The upper front of our pump head rises 13.8 mm with the pressure block behind it when a lever is swung. This part is that front. Coordinates in mm: x across and y up from the pump axis, z forward from the case.

- Head form to match: 92 wide, top at y 69 on an 80 mm arch, corners 22; sides lean in 35° from z 42 to the face at z 52.
- Block: front edge at z 38.8. Sockets 6.75 wide at (±25, 23), floor at z 30.2; 2.9 mm screws come through them to z 40.4.
- Camshaft: 14 mm, at (0, 45), ending at z 42 with a 0.5 chamfer. It can press sideways with 60 N.
- Lever: sweeps above y 34.5, up to z 38.5.
- Fixed front below: 27° roof edge, peak y 22.3 before its 14 radius.
- Label: 0.3 thick, 12 inside the head outline, above y 26.5.

Wiped with ethanol. 3,000 a year.

The part closes the head, backs up the end of the camshaft and forms the front of the lever's slot. I mould it in polysulfone as a shell open to the back, with 3 mm sides, 2.5 mm thick where they lean, and a 2.5 mm front, 2 mm under the label. It starts at z = 38.8, so the lever sweeps freely behind it.

Its lower edge repeats the fixed front's roof line with a seam of 0.3 to 0.6 mm. The face moves straight up from that line, so nothing needs to interlock.

Two posts, 6.6 mm at the tip, reach back to z = 30.2 and stand in the block's sockets, which place the face. The screws from behind bite 10.2 mm into them.

A round boss surrounds the camshaft's end. If the shaft bore on it along its full length, the pressure would be 60 N / (14 × 2.7 mm) = 1.6 MPa. But the bore has 0.6° of draft, so a tilted shaft bears on its end edge: on a band 0.3 mm long that is about 60 N / (14 × 0.3 mm) = 14 MPa, still well below polysulfone's yield of some 70 MPa. Its bore is blind, so the front stays closed for wiping.

The label lies in a recess 0.5 mm deep and 0.2 mm larger all round, which puts its edge below the surface, out of a cloth's way.

The model, in CadQuery:

```python
"""Block face."""

import cadquery as cq
from math import cos, radians, tan

FILM_T = 0.3
HEAD_W, HEAD_TOP, HEAD_BOTTOM, ARCH_R, TOP_R, BOTTOM_R = 92, 69, -36, 80, 22, 24
PLATE_T = 4
NOSE_Z = 42
FACE_Z = 52
NOSE_ANGLE = 35
WALL = 3
WEB = 2.5
RIB = 1.8
DRAFT = 0.6
PLAY = 0.2
GABLE_Y = 22.3
GABLE_ANGLE = 27
GABLE_R = 14
SEAM = 0.3
LABEL_INSET, LABEL_Y, LABEL_R = 12, 26.5, 3
POSTS = [(-25, 23), (25, 23)]
POST_D = 6.6
PILOT_D = 2.05
LEVER_Y = 45
LEVER_Z = 35
LEVER_SLOT = 7.6
CAMSHAFT_D = 14
WEB_Z = LEVER_Z - LEVER_SLOT / 2
SPLIT_Z = LEVER_Z + LEVER_SLOT / 2


def drafted(sketch, root, tip, angle=DRAFT):
    """Extrudes a sketch from z = root to z = tip, narrowing toward the tip."""
    return cq.Workplane(origin=(0, 0, root)).placeSketch(sketch).extrude(tip - root, taper=angle)


def bosses(places, d, root, tip):
    """Drafted round bosses, or cored holes, d across at the tip."""
    height = abs(tip - root)
    cone = cq.Solid.makeCone(
        d / 2 + height * tan(radians(DRAFT)), d / 2, height, dir=cq.Vector(0, 0, tip - root)
    )
    return (
        cq.Workplane(origin=(0, 0, root))
        .pushPoints(places)
        .eachpoint(lambda loc: cone.moved(loc), True, combine=True)
    )


def head_outline(inset=0):
    return (
        cq.Sketch()
        .push([(0, HEAD_BOTTOM + inset + HEAD_TOP)])
        .rect(HEAD_W - 2 * inset, 2 * HEAD_TOP)
        .reset()
        .push([(0, HEAD_TOP - ARCH_R)])
        .circle(ARCH_R - inset, mode="i")
        .reset()
        .vertices(">Y")
        .fillet(TOP_R - inset)
        .reset()
        .vertices("<Y")
        .fillet(BOTTOM_R - inset)
        .reset()
    )


def label_outline(inset, bottom):
    return (
        head_outline(inset)
        .push([(0, (bottom + HEAD_TOP) / 2)])
        .rect(2 * HEAD_W, HEAD_TOP - bottom, mode="i")
        .reset()
        .vertices("<Y")
        .fillet(LABEL_R)
        .reset()
    )


def head_body(inset=0):
    """The form that all mouldings of the head share, or the room inside its walls."""
    body = (
        drafted(head_outline(inset), PLATE_T, NOSE_Z)
        .faces(">Z")
        .wires()
        .toPending()
        .extrude(FACE_Z - min(inset, WEB) - NOSE_Z, taper=NOSE_ANGLE)
    )
    if not inset:
        nose_edges = cq.selectors.BoxSelector(
            (-HEAD_W, -HEAD_W, NOSE_Z - 0.1), (HEAD_W, HEAD_W, NOSE_Z + 0.1)
        )
        body = body.edges(nose_edges).fillet(5)
        body = body.faces(">Z").edges().fillet(3)
    return body


def gable(shift):
    """What lies above the roof-shaped seam of the front, moved up by shift."""
    peak = GABLE_Y + shift / cos(radians(GABLE_ANGLE))
    eaves = peak - HEAD_W * tan(radians(GABLE_ANGLE))
    return (
        cq.Sketch()
        .polygon([
            (-HEAD_W, eaves),
            (0, peak),
            (HEAD_W, eaves),
            (HEAD_W, HEAD_W),
            (-HEAD_W, HEAD_W),
            (-HEAD_W, eaves),
        ])
        .reset()
        .vertices(cq.selectors.NearestToPointSelector((0, peak, 0)))
        .fillet(GABLE_R + shift)
        .reset()
    )


def face_room(inset):
    return drafted(gable(SEAM + inset), SPLIT_Z, FACE_Z).intersect(head_body(inset))


label_recess = (
    cq.Workplane(origin=(0, 0, FACE_Z))
    .placeSketch(label_outline(LABEL_INSET - PLAY, LABEL_Y - PLAY))
    .extrude(-FILM_T - PLAY)
)

face = (
    face_room(0)
    .cut(face_room(WALL))
    .union(bosses([(0, LEVER_Y)], CAMSHAFT_D + 2 * RIB, FACE_Z - WEB, SPLIT_Z))
    .cut(bosses([(0, LEVER_Y)], CAMSHAFT_D + PLAY / 2, SPLIT_Z, FACE_Z - WEB))
    .union(bosses(POSTS, POST_D, FACE_Z - 2, WEB_Z - 1))
    .cut(bosses(POSTS, PILOT_D, WEB_Z - 1, FACE_Z - WEB))
    .cut(label_recess)
)

result = face
```
